The tilt drive at a microscope's wrist has a running belt that must be covered, beside people's hands.

Measure from the tilt axis and from the wrist housing's front face.
- Housing outline to continue: a 125 mm circle on the axis, merged with a 125 mm wide block that is milled flat at 85. This leaves its top corners almost square, 61 to each side.
- Drive plate: 8 thick on that face, a 118 mm circle on the axis merged with a 118 mm wide block that rises to 82, its top corners rounded to 5, with one M3 thread in each side, 4 out and 20 above the axis.
- Belt pulley: 54 across on the axis, ending 43 out.
- Motor plate: 54 wide and 24 high, centred 56.3 above the axis, from 45 to 49 out. It shifts 1.5 up or down to tension the belt, and the motor continues outward.
- A motor hood sits on the nose at 48 out, held by four M3 screws, 30 to each side at 4 and 30 above the axis.

Expect wiping and knocks. Build rate: 300 a year.

The nose is a cup that follows the housing's outline, at most 0.5 mm inside it, so there is no ledge to catch a drape. At the rim its top corners are rounded to only 2.5 mm, because the housing's are almost square: with 8 mm there, the housing's face would stand out by up to 2.7 mm. Over the first 30 mm the rounding grows to 7.5 mm, which softens the corners for people's hands and makes room for the rounded front edge. The nose is moulded in ABS, 48 mm deep, with 2.5 mm walls and 1° of draft. Inside, the end wall clears the pulley by 2.5 mm.

Its rim slips over the drive plate with about 0.4 mm to spare, and two M3 screws through the sides hold it. These side holes lie across the mould's opening direction, so they are drilled afterwards in a jig instead of asking for slides.

The end wall has a window 58 × 40 mm around the motor plate. That leaves 2 mm at each side and 8 mm above and below, so the belt can be tensioned and the motor's lead can pass. Four 3.4 mm holes below the window take the hood's screws from inside. The front edge is rounded to 7 mm.

The part in CadQuery (millimetres):

```python
"""Wrist nose. x runs outward along the tilt axis and z points up; the wrist housing's front face lies at x = 42."""

import math
import cadquery as cq

WRIST_W = 124
WRIST_TOP = 85
WRIST_FRONT = 42
WRIST_NOSE = 90
HOOD_SCREWS = [(y, z) for y in (-30, 30) for z in (4, 30)]
BELT_SPAN = 56.3
CLEAR = {3: 3.4}


def shield(x, g, corner=0):
    """The outline at x, drawn g inside; corner is the rounding of its top corners, if not 8 less g."""
    half, top, r = WRIST_W / 2 - g, WRIST_TOP - g, corner or 8 - g
    return (
        cq.Workplane("YZ", origin=(x, 0, 0))
        .moveTo(-half, 0)
        .threePointArc((0, -half), (half, 0))
        .lineTo(half, top - r)
        .tangentArcPoint((-r, r))
        .lineTo(-half + r, top)
        .tangentArcPoint((-r, -r))
        .close()
    )


NOSE_SCREWS = [(WRIST_FRONT + 4, 20)]
RIM_CORNERS, CORNER_END = (2.5, 1), WRIST_FRONT + 30  # the rim's top corners, outside and inside, follow the housing's; they grow rounder as far as CORNER_END
WALL, EDGE, DRAFT = 2.5, 7, 1


def nose_form(g, corner):
    """The nose's solid form, drawn g inside."""
    lean = (CORNER_END - WRIST_FRONT) * math.tan(math.radians(DRAFT))  # what the draft takes off each side by CORNER_END
    rim, end = shield(WRIST_FRONT, g, corner), shield(CORNER_END, g + lean)
    back = cq.Solid.makeLoft([rim.val(), end.val()], True)
    front = (
        end.extrude(WRIST_NOSE - g - CORNER_END, taper=DRAFT)
        .faces(">X")
        .edges()
        .fillet(EDGE - g)
    )
    return cq.Workplane(obj=back).union(front, clean=False)


outer = nose_form(0, RIM_CORNERS[0])
room = nose_form(WALL, RIM_CORNERS[1])

belt_window = (
    cq.Workplane("YZ", origin=(WRIST_NOSE - 5, 0, BELT_SPAN))
    .rect(58, 40)
    .extrude(5)
    .edges("|X")
    .fillet(5)
)
hood_holes = (
    cq.Workplane("YZ", origin=(WRIST_NOSE - 5, 0, 0))
    .pushPoints(HOOD_SCREWS)
    .circle(CLEAR[3] / 2)
    .extrude(5)
)
nose_holes = (
    cq.Workplane("XZ")
    .pushPoints(NOSE_SCREWS)
    .circle(CLEAR[3] / 2)
    .extrude(WRIST_W / 2, both=True)
)

result = (
    outer.cut(room, clean=False)
    .cut(belt_window, clean=False)
    .cut(hood_holes, clean=False)
    .cut(nose_holes, clean=False)
)
```
